The turning end of a robot joint joins its gear to the next link. Take the next link's end face as zero. Toward that link lies its 139 mm bore, with ten radial M5 countersunk screws 7 mm in, one of them 7° out of step (anticlockwise as seen from the gear), and a 1.5 mm O-ring. Toward the gear, a 110 mm ring with sixteen M5 screws of class 12.9 on a 100 mm circle has its face at 4 mm, and must be centred. The joint housing's mouth, 142.4 mm in bore, begins at 1.5 mm; a 2 mm X-ring must seal there while the joint turns. A cable tube of 26.06 mm is pressed into the middle, and an M4 post for a cable clip stands 45 mm from the axis on the link's side, 54° anticlockwise from the odd radial screw as seen from the gear. Torque peaks at 330 N m and reaches 841 in a collision; tilting reaches 330 N m. 8,000 a year.

Everything here is round and must run true, so the flange is turned. Short threads in a thin ring decide the alloy, 7075-T6.

A spigot 13.5 mm long enters the link. Its wall is 8 mm thick and takes the radial M5 threads right through. Under tilting the worst screw carries 2 x 330/(10 x 0.0695) = 950 N along the axis. A collision's torque adds 841/(10 x 0.0695) = 1,210 N at right angles to that, 1,540 N together: 108 N/mm² on an M5's 14.2 mm², which a steel screw bears easily.

The web is 7 mm thick and reaches 3 mm into the spigot. That leaves a dish 10.5 mm deep, in which the sixteen screw heads, 5 mm high, disappear. Tightened to 10.8 kN each, at a friction of 0.15, they hold 16 x 10.8 x 0.15 x 0.05 = 1.3 kN m, above the collision torque. A recess 3.1 mm deep centres the gear's ring.

The rim is 141.6 mm across and runs 0.4 mm clear of the housing; its groove carries the X-ring along. A second groove on the spigot holds the O-ring. The 26 mm bore grips the cable tube by 0.03 mm a side. The piece is anodised.

The part in FreeCAD (millimetres):

```python
"""Large output flange. The next link's end face lies at z = -81, and the gear toward +z."""

import math
import FreeCAD as App
import Part
from FreeCAD import Vector

CLEAR = {2: 2.4, 3: 3.4, 4: 4.5, 5: 5.5, 6: 6.6, 8: 8.5}
SUNK = 0.3  # countersunk heads lie this far under their face
PLAY = 0.025  # a side, off a spigot
LEAD = 0.5  # lead-in chamfer
BAND = 1.5
INDEX = 7  # one screw of each seam stands this many degrees out of step, so that the seam closes one way only
CORD_ROOM = 1.2
CORD_GROOVE = 2
CORD_Z = -1.6
QUAD_ROOM = 1.75
QUAD_GROOVE = 2.4
QUAD_Z = 2.8
NOSE_RELIEF = 0.2  # the X-ring's bore before the gear's seat is wider
FLANGE_SCREWS = 16

# The joint's axis is z, from the next link toward the gear and motor; this flange lies at -z.
joint_r, out, gap, seat, bore_r = 75.5, 81, 1.5, 14, 69.5
seam_screw, seam_count, seam_long = 5, 10, 12
spigot_r, flange_rise, flange_web = 61.5, 4, 7
gear_r, gear_screw, spline_r, spline_holes_r = 71, 5, 55, 50
tube = (25, 32)

seat_r = joint_r - BAND
nose = -out + gap
gear_face = -out + flange_rise
dish_z = gear_face - flange_web
nose_r = gear_r + NOSE_RELIEF

STAY_R = 45
STAY_ANGLE = 79


def polar(r, angle, z=0):
    return Vector(r * math.cos(math.radians(angle)), r * math.sin(math.radians(angle)), z)


def spaced(count, start=0):
    return [start + 360 * k / count for k in range(count)]


def corners(points):
    """Breaks the corners of an outline: (r, z, c) has a chamfer c, (r, z, -r) a radius r.
    Gives the points of each corner: one if sharp, two for a chamfer, three for an arc."""
    result = []
    for before, here, after in zip([points[-1], *points], points, [*points[1:], points[0]]):
        size = here[2] if len(here) > 2 else 0
        at = Vector(here[0], 0, here[1])
        if not size:
            result.append([at])
            continue
        back = (Vector(before[0], 0, before[1]) - at).normalize()
        on = (Vector(after[0], 0, after[1]) - at).normalize()
        if size > 0:
            result.append([at + back * size, at + on * size])
        else:
            half = back.getAngle(on) / 2
            reach = -size / math.tan(half)
            middle = at + (back + on).normalize() * (-size * (1 / math.sin(half) - 1))
            result.append([at + back * reach, middle, at + on * reach])
    return result


def section(points):
    """Half a section of a round piece, from (radius, z) points."""
    path = corners(points)
    edges = []
    for before, corner in zip([path[-1], *path], path):
        edges.append(Part.LineSegment(before[-1], corner[0]).toShape())
        if len(corner) == 2:
            edges.append(Part.LineSegment(*corner).toShape())
        elif len(corner) == 3:
            edges.append(Part.Arc(*corner).toShape())
    return Part.Face(Part.Wire(edges))


def groove(r, floor, z, wide):
    """A groove in a round outside, for a section that rises there."""
    return [(r, z - wide / 2), (floor, z - wide / 2), (floor, z + wide / 2), (r, z + wide / 2)]


def spigot(z=0):
    """The section of a spigot that enters a link, up to its shoulder at z."""
    r, end = bore_r - PLAY, z + 0.5 - seat
    return [(spigot_r, end, LEAD), (r, end, LEAD), *groove(r, bore_r - CORD_ROOM, z + CORD_Z, CORD_GROOVE), (r, z)]


def seam_screws(z=0):
    """Holes of the radial screws, for a link whose end face is at z."""
    first, *rest = spaced(seam_count, 180 / seam_count)
    return [Part.makeCylinder(seam_screw / 2, seam_long + 1, polar(seat_r - SUNK, a, z - seat / 2), polar(-1, a))
            for a in (first + INDEX, *rest)]


def flange_section():
    rim_r, rim_top, bore = nose_r - 0.4, nose + 2 * QUAD_Z, tube[0] / 2 + 0.5
    return [*spigot(-out), (rim_r, -out), *groove(rim_r, nose_r - QUAD_ROOM, nose + QUAD_Z, QUAD_GROOVE),
            (rim_r, rim_top, LEAD), (spline_r + PLAY, rim_top, LEAD), (spline_r + PLAY, gear_face),
            (bore, gear_face), (bore, dish_z, LEAD), (spigot_r, dish_z, -0.8)]


def web_hole(r, at_r, angle):
    return Part.makeCylinder(r, flange_web + 2, polar(at_r, angle, dish_z - 1))


flange = section(flange_section()).revolve(Vector(0, 0, 0), Vector(0, 0, 1), 360)
holes = [web_hole(CLEAR[gear_screw] / 2, spline_holes_r, a) for a in spaced(FLANGE_SCREWS)]
holes += seam_screws(-out)
# the clip post's thread; the gear's ring closes it from behind
holes.append(web_hole(4 / 2, STAY_R, STAY_ANGLE))
flange = flange.cut(holes)

result = flange
Part.show(result)
```
